A cabinet's side panel has an opening, and just behind its front end a powered platform moves up and down. Fingers must stay out, and the operator should see in. 20 a year.

Datum: the opening's lower front corner. The opening runs to the rear and upwards from it.

- The platform reaches 162 mm to the rear of the datum.
- A hinged hood closes down to 92 mm above the datum and must stay free. Its side wall reaches that low only as far as 115 mm to the rear of the datum; behind that, the way is open.
- Further back, wafers pass out to a saw beside the cabinet; stay within 185 mm of the datum.
- The panel's outside has M4 nuts, set flush, at these points (rearward, up): 25, −12; 150, −12; −11, 35 mm.
- A hand may push with 50 N near the top edge.
- Clean room, water drops.

A flat clear pane screwed on from outside does this, but only together with a fixed cover at each end of the gap between cabinet and saw: alone, it lets a hand reach round it. I choose 5 mm acrylic, laser-cut, which needs no tool and comes off the machine with smooth edges. The laser's heat leaves stress in them, and the alcohol used for wiping in clean rooms would craze them. So the pane is annealed at 80 °C for 5 hours, cooled slowly, and wiped only with water and mild soap.

It covers the opening to 165 mm rearward, just past the platform, and to 90 mm up, which leaves 2 mm under the hood. It laps the panel by 22 mm in front and 24 mm below, where the three screws are. Overall it measures 187 × 114 mm.

This does not keep every hand out. The pane ends only 3 mm past the platform, and there is no hood over its last 50 mm, so a hand between cabinet and saw can reach round or over it to the moving platform. A longer pane would block the wafers. So I ask the designer of the docking to the saw for two fixed covers, one at each end of the gap between cabinet and saw. Both are as wide as the gap and run from the floor to the cabinet's overhang, 980 mm up in front and 1,010 mm at the rear. The front one is of clear plastic, so that the operator still sees in through the pane. It stands level with the pane's front edge, clear of the hood's swing, and closes the gap beside both panel and hood over its whole height, with no slit wider than 20 mm. Through such a slit fingers reach less than 120 mm; from there it is 137 mm to the end of the hood's side wall and 187 mm to the pane's rear edge. The rear one closes the gap in the same way at the cabinet's rear end. Without it an arm, which reaches up to 850 mm, would get to the platform 528 mm away; with it, fingers stop short of the opening, which ends 155 mm from there. The model below is the pane alone; the loader must not run until both covers are on.

A 50 N push at the top acts about 90 mm above the panel's edge. If 100 mm of the width carries it, the stress is 4,500 N mm / 417 mm³ = 11 MPa, low for acrylic.

The holes are 5.5 mm for M4 screws. The play lets the pane expand and keeps the screws off the edges of the holes, where cracks would start. The corners are rounded to 5 mm.

The part in FreeCAD (millimetres):

```python
"""Lift guard, in the cabinet's coordinates: the datum is at x = -210 (the panel's outside), y = 170, z = 760; y runs to the rear and z upwards."""

import FreeCAD as App
import Part
from FreeCAD import Vector

X = Vector(1, 0, 0)


def grid(xs, ys, zs):
    xs, ys, zs = (v if isinstance(v, tuple) else (v,) for v in (xs, ys, zs))
    return [Vector(x, y, z) for x in xs for y in ys for z in zs]


CLEARANCE = {3: 3.4, 4: 4.5, 5: 5.5, 6: 6.6, 8: 9}
WIDTH = 420
SILL = 850
OPENING_Y, OPENING_Z = 170, 760
HALF = WIDTH / 2
PANE_Y, PANE_Z, PANE_T = (148, 335), (736, SILL), 5  # clear guard between the left panel and the hood's cheek, beside the lift
PANE_SCREWS = grid(-HALF, (195, 320), OPENING_Z - 12) + grid(-HALF, OPENING_Y - 11, 795)


def holes(points, way, d, depth):
    return [Part.makeCylinder(d / 2, depth, p, way) for p in points]


p = Part.makeBox(
    PANE_T,
    PANE_Y[1] - PANE_Y[0],
    PANE_Z[1] - PANE_Z[0],
    Vector(-HALF - PANE_T, PANE_Y[0], PANE_Z[0]),
)
p = p.makeFillet(5, [e for e in p.Edges if abs(e.Length - PANE_T) < 1e-6])
p = p.cut(holes(PANE_SCREWS, -X, CLEARANCE[5], PANE_T))

result = p
Part.show(result)
```
